This closes one end of a piano bench's base, between two legs whose faces are 245 mm apart, and the seat frame lands on its top edge. On its inner face lies a 2.5 mm steel bracket, 50 mm high and level with the apron's middle; from that middle the bracket has two 6.6 mm holes 13 mm to each side and 2 mm down, and four 4.5 mm holes 74 and 96 mm to each side and 16 mm down. With the sitter at this end the bracket is pressed down by about 1,600 N acting 22 mm in from the wood, which pries it off; the piece is in plain view, and 40,000 are made a year.

The piece is seen, so it is lacquered beech, sawn to 18 x 56 mm with 1.5 mm rounded edges. That covers the 50 mm bracket with 3 mm to spare above and below.

The load pries with 1,600 x 22 = 35 N m. The bracket tips about its lower edge, 23 mm below the two middle holes, so each of those fastenings is pulled with about 770 N. I use M6 screws in threaded inserts there. Their 9.5 mm pilots are 15 mm deep and flat-bottomed, which leaves 3 mm of wood.

The four outer holes get 4 mm wood screws, in 2.8 mm pilots 14 mm deep. They hold the apron's ends to the bracket's lower part against twisting, and sit 12 mm, three screw diameters, from the edge so that the wood doesn't split.

CAD program (CadQuery, mm):

```python
"""Short apron."""

import cadquery as cq

SIDES = (1, -1)
SEAT_W = 335
EDGE_R = 1.5
OVERHANG = 5
LEG = 40
LEG_Y = SEAT_W / 2 - OVERHANG - LEG
APRON_H = 56
APRON_T = 18
PILOT_D = 2.8
PILOT_L = 14
ROOT_SCREWS = [(-2, s * 13) for s in SIDES]
INSERT_PILOT = 9.5
INSERT_PILOT_L = 15
BRACKET_SCREWS = [(-16, s * y) for y in (74, 96) for s in SIDES]
SHORT_APRON_PILOTS, INSERT_PILOTS = ([(y, z) for z, y in screws] for screws in (BRACKET_SCREWS, ROOT_SCREWS))


def pilots(points, d=PILOT_D, depth=PILOT_L):
    """Holes at (x, z) in the inner face, y = 0, of a rail or apron."""
    return cq.Workplane("XZ").pushPoints(points).circle(d / 2).extrude(depth)


def apron(half, holes):
    return (
        cq.Workplane("XY")
        .box(2 * half, APRON_T, APRON_H)
        .edges("|X")
        .fillet(EDGE_R)
        .translate((0, -APRON_T / 2, 0))
        .cut(pilots(holes))
    )


short_apron = apron(LEG_Y, SHORT_APRON_PILOTS).cut(pilots(INSERT_PILOTS, INSERT_PILOT, INSERT_PILOT_L))

result = short_apron
```
